- One of two equal fingers of a small robot's parallel gripper, for objects from a card to a 25 mm cube.
- Datum: crank axis, on the front face of the guide rail; x is the sliding direction, z forward.
- Rail: two lips 33 mm wide overall and 2.8 mm thick, on walls 29 mm wide overall, with 3.5 mm free behind the lips. It ends at x = 38.5.
- Crank: 24 mm across, its front at z = 2.7. On it stand two link pivots, 9 mm from its axis and 6.1 mm high; as the gripper shuts, one of them passes through the root of each blade.
- A foam pad, 24 × 25 × 3 mm, is glued on. Its face travels from x = −0.75 to 16.
- A link, 8 mm wide, pulls on an M2 pivot 17.7 mm behind the pad's face. The pivot stands on z = 2.7 and is 6.1 mm high. The link reaches inward, past the pad's side of the finger.
- Pinch force 35 N; up to 165 N for a moment at stall.
- 500 a year.

The finger combines hooks, a hollow blade and an opening for the link. Printed in PA12 powder it needs neither supports nor a mould with slides, which 500 a year would hardly repay.

The carriage hooks round both lips over its whole 25 mm, with 0.2 mm of play in front and behind. It can therefore rock by 0.4 / 25, or 0.9°, and by 1.2° when fully open. The blade leans inward by 1.5°, so rocking and bending bring the pads parallel.

The blade is 28 mm wide, 35.5 mm long and 2.5 mm thick, on two 1.7 mm ribs. At the root these are 23.4 mm deep, so a stall gives 165 × 22.5 / 310 mm³ = 12 MPa.

An 8.5 mm high window between the ribs passes the link and clears the crank's 6.1 mm pivot. The 2.5 mm base has a boss behind it, which gives the M2 insert a hole 4.5 mm deep. A round recess of 12.6 mm radius clears the crank when shut.

The model, in build123d:

```python
"""Finger. The front of the base is z = 0, and the blade's face crosses x = 0 behind the middle of the pad."""

import math
from types import SimpleNamespace as Sizes
from build123d import *

LEAD_IN = 0.3
INSERT_HOLE = 3
SMALL = Sizes(width=32, head=11.5, tail=38.5, body=(24.6, 35.5), half=19, front=18.7, tab=16, nose_r=8, side=13.5, rows=(8, 16, 24, 32),
              end=(8, 36), boss=(20.8, 33), horn_d=22, horn=21, horn_t=4.5, circle=16, screw=2, sockets=(20, 26))
RAIL_T = 3
RAIL_OUT = 14.5
LIP_OUT = 16.5
LIP_BACK, LIP_FRONT, SLIDE_PLAY = 6.5, 9.3, 0.2
FINGER_W, FINGER_BASE, CARRIAGE_OUT = 25, 2.5, 19
HOOK_PLAY, RAIL_PLAY, CRANK_PLAY = 0.5, 0.3, 0.6
BLADE_L, BLADE_T, BLADE_H, RIB_T, BLADE_WINDOW = 35.5, 2.5, 28, 1.7, 8.5
TOE_IN = 1.5  # the blades lean inward by as much as the fingers rock and bend, so that they pinch parallel
PAD = (24, 25, 3)
CRANK_D = 24
FINGER_PIN = 14.7
PIVOT_BOSS = (6.5, 2)
SHUT = -1.5
FINGER_Z = SMALL.tab + LIP_FRONT + SLIDE_PLAY + FINGER_BASE  # the face of crank and finger bases, on which the pivots stand
HOOK_Z = SMALL.tab + LIP_BACK - SLIDE_PLAY - FINGER_Z
PAD_Z = BLADE_L - PAD[0] / 2 - 1


def slope(angle):
    return math.tan(math.radians(angle))


def blade_face(z):
    return (PAD_Z - z) * slope(TOE_IN)


deep, root, tip = FINGER_Z - SMALL.tab - RAIL_T - HOOK_PLAY, blade_face(0), blade_face(BLADE_L)
with BuildPart() as finger:
    with BuildSketch(Plane.XZ):  # the blade and its two ribs
        Polygon((root, 0), (FINGER_W - 1, 0), (tip + BLADE_T, BLADE_L), (tip, BLADE_L), align=None)
    extrude(amount=BLADE_H / 2, both=True)
    with BuildSketch(Plane.XZ):  # hollow between the ribs; the links pass through the root of the blade
        Polygon((0, 0), (FINGER_W, 0), (FINGER_W, BLADE_L), (tip + BLADE_T, BLADE_L), (blade_face(BLADE_WINDOW) + BLADE_T, BLADE_WINDOW),
                (0, BLADE_WINDOW), align=None)
    extrude(amount=BLADE_H / 2 - RIB_T, both=True, mode=Mode.SUBTRACT)
    with BuildSketch(Plane.YZ):  # the carriage, whose hooks run its whole length
        Rectangle(2 * CARRIAGE_OUT, deep, align=(Align.CENTER, Align.MAX))
        with Locations((0, -FINGER_BASE)):
            Rectangle(2 * (LIP_OUT + RAIL_PLAY), -FINGER_BASE - HOOK_Z, align=(Align.CENTER, Align.MAX), mode=Mode.SUBTRACT)
            Rectangle(2 * (RAIL_OUT + SLIDE_PLAY), deep, align=(Align.CENTER, Align.MAX), mode=Mode.SUBTRACT)
    extrude(amount=FINGER_W)
    mouth = finger.edges().filter_by_position(Axis.X, 0, 0).filter_by_position(Axis.Z, 1 - deep, -1)
    chamfer(mouth.filter_by_position(Axis.Y, 1 - CARRIAGE_OUT, CARRIAGE_OUT - 1), LEAD_IN)
    with BuildSketch(), Locations((-SHUT / 2 - PAD[2], 0)):  # room for the crank
        Circle(CRANK_D / 2 + CRANK_PLAY)
    extrude(amount=-FINGER_BASE, mode=Mode.SUBTRACT)
    with BuildSketch(Plane.XY.offset(-FINGER_BASE)), Locations((FINGER_PIN, 0)):
        Circle(PIVOT_BOSS[0] / 2)
    extrude(amount=-PIVOT_BOSS[1])
    with Locations((FINGER_PIN, 0)):
        Hole(INSERT_HOLE / 2, FINGER_BASE + PIVOT_BOSS[1])

result = finger.part
```
